Two hundred times a year, a robot's base 360 mm wide needs its rear half closed, from the seam at mid-length to a wall 230 mm behind it, between 118 mm above the floor and a deck whose underside is at 358 mm. Measured from the seam, the centre line and the floor, it takes deck screws at x ±170 (M4 186 mm back, M5 153 mm back) and M4 chassis screws in its sides, 30 and 160 mm back at height 130. Seen from behind, the wall holds a stop button in a 60 mm cup at (−79, 184), a 10 mm square socket at (76, 188), a 19 mm switch at (111, 188), 60 × 40 and 30 × 7 mm windows at (0, 197) and (0, 154), two 20 mm sonars at (±15, 88) and charging contacts on 8 mm bosses at (±28, 129 ± 11); docking presses these with 120 N, backed by a rubber stop 0.5 mm behind them.

The cover is a skin that technicians take off, so 1.5 mm DC01 is enough: laser, brake, powder coat. One sheet forms the wall and both sides, which leaves no seam at the rear corners. Flanges 20 mm wide turn in under the deck and carry clinch nuts, so the deck screws go in from above.

The sonars lie below the 118 mm edge, and the lower contacts lie on it. Only there does the wall reach down, as a tab 120 mm wide that ends 70 mm above the floor; the rest keeps its clearance. The tab could bend under 120 N, but the rubber stop catches it after 0.5 mm.

The stop's opening is 57 mm, the cup's bore, so the cup is welded behind the wall and its edge does not show. The contact holes are 8.4 mm, which lets insulating bosses keep the screws off the steel. Flanges end 4.5 mm short of the wall's outside, clear of the corner bends. Edges are broken by 0.3 mm, as hands meet them.

Three openings are cut wider for the coat, which at 0.06 to 0.08 mm a face narrows each by 0.12 to 0.16 mm. The sonars' bezels measure 19.9 mm, and 20.3 mm at the root under their rims; the lower window's pane measures 29.9 × 6.9 mm. Neither would enter a coated opening of 20 or 30 × 7 mm, which comes out up to 0.06 mm too small for the bezel's body and for the pane. So the sonar holes are 20.5 mm, which leaves the bezel's root at least 0.04 mm and which the 24 mm rims still hide, and the lower window's opening is 30.2 × 7.2 mm, which leaves the pane at least 0.14 mm.

CAD program (build123d, mm):

```python
"""Rear cover."""

from functools import cache
from build123d import *

SKIN = 1.5
SHEET = 2
RELIEF = 3 * SKIN  # set-back of a flange from the bend that crosses it
EDGE_BREAK, SMALL_HOLE = 0.3, 30  # brushed onto the cut edges of the panels that a hand meets, but for round holes under that size
CLEAR = {3: 3.4, 4: 4.5, 5: 5.5, 6: 6.6, 8: 9}  # ISO 273 clearance holes
CLINCH = {3: (4.2, 6.3, 1.5), 4: (5.4, 7.9, 2), 5: (6.4, 8.7, 2)}  # self-clinching nut: shank, body, height
WIDTH, LENGTH = 360, 460
DECK_Z, SKIRT_Z = 360, 118
COVER_H = DECK_Z - SHEET - SKIRT_Z
COVER_FLANGE, COVER_SEAM = 20, 0.5  # the covers meet in the middle of each side
TAB_W, TAB_Z = 120, 70  # the rear wall reaches down round the contacts
COVER_SCREW_Z, COVER_SCREW_Y = 130, (30, 160)
DECK_SCREW = (170, 186)
STOP_AT = (-79, 184)
STOP_CUP_D = 60
WINDOW = (60, 40)
WINDOW_Z = 197
SIGNAL_WINDOW, SIGNAL_Z = (30, 7), 154
SOCKET_AT, SOCKET_W = (76, 188), 10
BUTTON_AT = (111, 188)
BUTTON_THREAD = 19
CONTACT_Z = 129
STRIP_PITCH = 22
STRIP_SCREW_X = 28
CONTACT_BOSS = 8
SONAR_AT = (15, 88)
SONAR_BODY = 20
SONAR_PLAY, PANE_PLAY = 0.5, 0.2  # added to the openings; the powder coat takes 0.12 to 0.16 of each
PLATE_SCREW = (170, 153)
LOW = (Align.CENTER, Align.CENTER, Align.MIN)
CUT = Mode.SUBTRACT


def pair(x, y):
    return [(-x, y), (x, y)]


def corners(x, y):
    return pair(x, -y) + pair(x, y)


def shifted(points, x=0, y=0):
    return [(px + x, py + y) for px, py in points]


def bent(points, t, r=None):
    """Section of a sheet that lies to the left of the line through points, with inside radius r."""
    r = r or t
    line = [Vector(p) for p in points]
    lefts = [Vector(a.Y - b.Y, b.X - a.X).normalized() for a, b in zip(line, line[1:])]
    with BuildSketch() as section:
        with BuildLine():
            Line(line[0], line[0] + lefts[0] * t)
            Line(line[-1], line[-1] + lefts[-1] * t)
            for depth in (0, t):
                last = line[0] + lefts[0] * depth
                for corner, a, b in zip(line[1:], lefts, lefts[1:]):
                    radius = r + t if a.cross(b).Z > 0 else -r
                    centre, reach = corner + (a + b) * radius / (1 + a.dot(b)), depth - radius
                    Line(last, centre + a * reach)
                    ThreePointArc(centre + a * reach, centre + (a + b).normalized() * reach, last := centre + b * reach)
                Line(last, line[-1] + lefts[-1] * depth)
        make_face()
    return section.sketch


def holes(*groups):
    """Sketch of round holes; each group is a diameter and its places."""
    with BuildSketch() as sketch:
        for d, points in groups:
            with Locations(*points):
                Circle(d / 2)
    return sketch.sketch


def broken(sheet, t, size):
    """The sheet with both edges of its outline and openings broken; small round holes stay square, as clinch nuts need them."""
    if not size:
        return sheet
    with BuildPart() as panel:
        add(sheet)
        cuts = [f for f in panel.faces() if 2 * f.area < t * sum(e.length for e in f.edges())]
        rims = {e for f in panel.faces() if f not in cuts for e in f.edges() if not (e.is_closed and e.radius < SMALL_HOLE / 2)}
        chamfer([e for f in cuts for e in f.edges() if e in rims], size)
    return panel.part


STRIP_SCREWS = corners(STRIP_SCREW_X, STRIP_PITCH / 2)


@cache
def cover_blank():
    """Half of the base's skin: an end wall at -y and two sides with flanges for the deck; z = 0 is the lower edge."""
    x, y, edge = WIDTH / 2, LENGTH / 2, COVER_SEAM / 2
    with BuildPart() as cover:
        extrude(bent([(-x, -edge), (-x, -y), (x, -y), (x, -edge)], SKIN), COVER_H - RELIEF)
        with Locations((0, SKIN / 2 - y)):
            Box(WIDTH - 2 * RELIEF, SKIN, COVER_H, align=LOW)
        flange = [(x, COVER_H - 2 * RELIEF), (x, COVER_H), (x - COVER_FLANGE, COVER_H)]
        for line in (flange, [(-px, pz) for px, pz in reversed(flange)]):
            extrude(Plane.XZ.offset(edge) * bent(line, SKIN), y - RELIEF - edge)
        nuts = (CLINCH[4][0], pair(DECK_SCREW[0], -DECK_SCREW[1])), (CLINCH[5][0], pair(PLATE_SCREW[0], -PLATE_SCREW[1]))
        extrude(Plane.XY.offset(COVER_H) * holes(*nuts), -SKIN, mode=CUT)
        extrude(Plane.YZ * holes((CLEAR[4], [(-at, COVER_SCREW_Z - SKIRT_Z) for at in COVER_SCREW_Y])), x, both=True, mode=CUT)
    return cover.part


edge = EDGE_BREAK

wall = Plane((0, -LENGTH / 2, -SKIRT_Z), x_dir=(1, 0, 0), z_dir=(0, -1, 0))  # heights count from the floor
with BuildPart() as cover:
    add(cover_blank())
    with BuildSketch(wall) as tab:
        with Locations((0, (TAB_Z + SKIRT_Z) / 2)):
            Rectangle(TAB_W, SKIRT_Z - TAB_Z)
        fillet(tab.vertices().group_by(Axis.Y)[0], 2)
    extrude(amount=-SKIN)
    with BuildSketch(wall):
        add(holes((STOP_CUP_D - 2 * SKIN, [STOP_AT]), (BUTTON_THREAD + 0.2, [BUTTON_AT]), (SONAR_BODY + SONAR_PLAY, pair(*SONAR_AT)),
                  (CONTACT_BOSS + 0.4, shifted(STRIP_SCREWS, y=CONTACT_Z))))
        for size, at in ((WINDOW, (0, WINDOW_Z)), ((SIGNAL_WINDOW[0] + PANE_PLAY, SIGNAL_WINDOW[1] + PANE_PLAY), (0, SIGNAL_Z)), ((SOCKET_W, SOCKET_W), SOCKET_AT)):
            with Locations(at):
                Rectangle(*size)
    extrude(amount=-SKIN, mode=CUT)

result = broken(cover.part, SKIN, edge)
```
